This is the flask-side half of a small sterile air filter. It carries a PVDF membrane disc, 25 mm across and 0.125 mm thick, and connects to a TPE hose of 4 mm bore and 6.35 mm outside. With the membrane's middle plane as datum, a clear PC cover closes the other side: its plug, 25.1 mm across, reaches to 0.15 mm from the datum, and its 28 mm flange lands 0.8 mm from it. Air flows either way at up to 0.1 bar, and no air may bypass the membrane. The hose may be tugged with 15 N. Quantity: 30,000 a year, gamma sterilised.

The base must seal to the membrane, the cover and the hose. I mould it in PC, the cover's resin, so the two can be welded ultrasonically.

The membrane lies in a 25.3 mm seat and is heat sealed to a land outside the 22 mm opening, 1.65 mm wide all round. The disc covers 1.5 mm of it when centred, and still 1.35 mm at the narrowest when it lies against the rim. That seal stops any bypass. Four rib rings stand 0.09 mm off the membrane and catch it when it bows; four radial channels cut through them lead air to the 2.4 mm bore.

The rim rises 0.8 mm past the membrane's middle, where the cover's flange lands. It guides the plug with 0.1 mm of play a side, and carries an energy director 0.3 mm high that melts in the weld. The plug enters before the director touches.

The barb reaches 10 mm into the hose. Its 5.2 mm crest stretches the 4 mm bore by 1.3 times. Whether that alone holds 15 N needs a test.

The part in build123d (millimetres):

```python
"""Filter base. The membrane is heat sealed to its land. Its rim locates the cover and carries the energy director."""

from build123d import *

FILTER_D, FILTER_RIM, DOME_H, HUB_D, HUB_H = 28, 1.9, 2.6, 6.4, 3
SPIGOT_H, SPIGOT_D, SPIGOT_CREST_D, SPIGOT_CREST_H, SPIGOT_TIP_D, SPIGOT_BORE = 13, 4.6, 5.2, 9, 4.6, 2.4
MEMBRANE_T = 0.125
SEAT_D = 25.3
OPEN_D = 22
CHAMBER_H, CHANNEL_W = 0.7, 2
WELD_Z, DIRECTOR_H, DIRECTOR_W = 0.8, 0.3, 0.5  # the energy director melts until the cover lands on the base's rim
SUPPORT_RADII, SUPPORT_W, SUPPORT_H = (3.5, 5.5, 7.5, 9.5), 0.7, 0.55


def filter_half(land_z, rim):
    """A disc with a hose barb, a land for the membrane's edge, and support rings parted by four channels."""
    seat_r = SEAT_D / 2
    with BuildPart() as half:
        with BuildSketch(Plane.XY.offset(CHAMBER_H)):
            for r in SUPPORT_RADII[::-1]:
                Circle(r + SUPPORT_W / 2)
                Circle(r - SUPPORT_W / 2, mode=Mode.SUBTRACT)
            with PolarLocations(0, 2, angular_range=180):
                Rectangle(OPEN_D, CHANNEL_W, mode=Mode.SUBTRACT)
        extrude(amount=-SUPPORT_H)
        with BuildSketch(Plane.XZ):
            Polygon((SPIGOT_BORE / 2 + 0.1, CHAMBER_H), (OPEN_D / 2 - 0.1, CHAMBER_H), (OPEN_D / 2, land_z), *rim,
                    (FILTER_D / 2, FILTER_RIM - 0.3), (FILTER_D / 2 - 0.3, FILTER_RIM), (seat_r, FILTER_RIM), (seat_r - 0.3, FILTER_RIM - 0.3),
                    (OPEN_D / 2 + 0.3, FILTER_RIM - 0.3), (OPEN_D / 2, FILTER_RIM), (HUB_D / 2 + 0.4, DOME_H), (HUB_D / 2, HUB_H),
                    (SPIGOT_D / 2, HUB_H), (SPIGOT_D / 2, SPIGOT_CREST_H - 0.1), (SPIGOT_CREST_D / 2, SPIGOT_CREST_H),
                    (SPIGOT_TIP_D / 2, SPIGOT_H - 0.3), (SPIGOT_TIP_D / 2 - 0.25, SPIGOT_H), (SPIGOT_BORE / 2, SPIGOT_H), align=None)
        revolve(axis=Axis.Z)
    return half.part


land_z, director_r = MEMBRANE_T / 2, (SEAT_D + FILTER_D) / 4

result = filter_half(land_z, [(SEAT_D / 2, land_z), (SEAT_D / 2, -WELD_Z), (director_r - DIRECTOR_W / 2, -WELD_Z), (director_r, -WELD_Z - DIRECTOR_H),
                            (director_r + DIRECTOR_W / 2, -WELD_Z), (FILTER_D / 2, -WELD_Z)])
```
